Two sheet-steel cheeks carry the swinging jaw of a pair of locking pliers, and this part is the pivot.
- The cheeks are 1.9 mm thick and 10.92 mm across outside, with 7 mm holes in line.
- The jaw between them is 7 mm thick, hardened, with a 7 mm hole, and must turn freely for the life of the tool.
- With the tool clamped, the jaw pulls across the pivot with 5.9 kN.
- The joint is never opened again, and must keep the cheeks from spreading.
- Nothing may stand more than 9.4 mm from the middle plane, so that the tool lies flat.
- The cheeks are already hardened and plated when this part goes in. 300,000 a year.

Since the joint is permanent, a solid rivet is the cheapest pivot: cold headed from 23MnB4, plated, and its second head spun over at assembly. It is left soft for that, and so will wear before the hardened jaw does.

The shank is 6.88 mm, 0.12 mm under the holes, so the jaw turns freely. It is cut by the load in two planes: 5,900 / (2 × 37.2) = 79 MPa, low even for soft steel.

The grip equals the 10.92 mm over the cheeks. The heads close on the sheet without squeezing it onto the jaw.

Each head is 10.5 mm across and overlaps the hole by 1.75 mm all round to hold the cheeks together. It is a low dome, 2.2 mm high, so the rivet ends 7.7 mm from the middle plane and has no edge to catch a hand.

The part in FreeCAD (millimetres):

```python
"""Main rivet."""

import math

import FreeCAD as App
import Part
from FreeCAD import Vector

MAIN_HOLE, LINK_HOLE, LEVER_HOLE, PLAY = 7, 6, 3, 0.12
SHEET = 1.9
JAW = 7
TANG, BRAZE_GAP = JAW + 0.04, 0.04  # the fixed jaw holds the cheeks apart, with 0.12 of side play for the moving jaw
FORK = 5.55
WAIST = 4.8
GRIP = 7
CHEEK = TANG / 2 + BRAZE_GAP + SHEET
RIM = 0.3
RIVETS = {"main": (MAIN_HOLE, 2 * CHEEK, 10.5, 2.2), "handle": (LINK_HOLE, 2 * FORK, 8, 1.7),
          "link": (LINK_HOLE, 2 * WAIST, 8, 1.7), "lever": (LEVER_HOLE, 2 * GRIP, 5, 1.1)}


def rivet(hole, grip, head, height):
    """A rivet as set, with a domed head at each end."""
    shank = (hole - PLAY) / 2
    rise = height - RIM
    dome = ((head / 2) ** 2 + rise ** 2) / (2 * rise)
    top = grip / 2 + height
    half = math.asin(head / 2 / dome) / 2
    mid_x = dome * math.sin(half)
    mid_z = top - dome * (1 - math.cos(half))
    points = [
        Vector(head / 2, 0, grip / 2 + RIM),
        Vector(head / 2, 0, grip / 2),
        Vector(shank, 0, grip / 2),
        Vector(shank, 0, -grip / 2),
        Vector(head / 2, 0, -grip / 2),
        Vector(head / 2, 0, -grip / 2 - RIM),
    ]
    start, end = Vector(0, 0, top), Vector(0, 0, -top)
    edges = [Part.Arc(start, Vector(mid_x, 0, mid_z), points[0]).toShape()]
    edges += [Part.LineSegment(a, b).toShape() for a, b in zip(points, points[1:])]
    edges.append(Part.Arc(points[-1], Vector(mid_x, 0, -mid_z), end).toShape())
    edges.append(Part.LineSegment(end, start).toShape())
    profile = Part.Face(Part.Wire(edges))
    return profile.revolve(Vector(0, 0, 0), Vector(0, 0, 1), 360)


result = rivet(*RIVETS["main"])
Part.show(result)
```
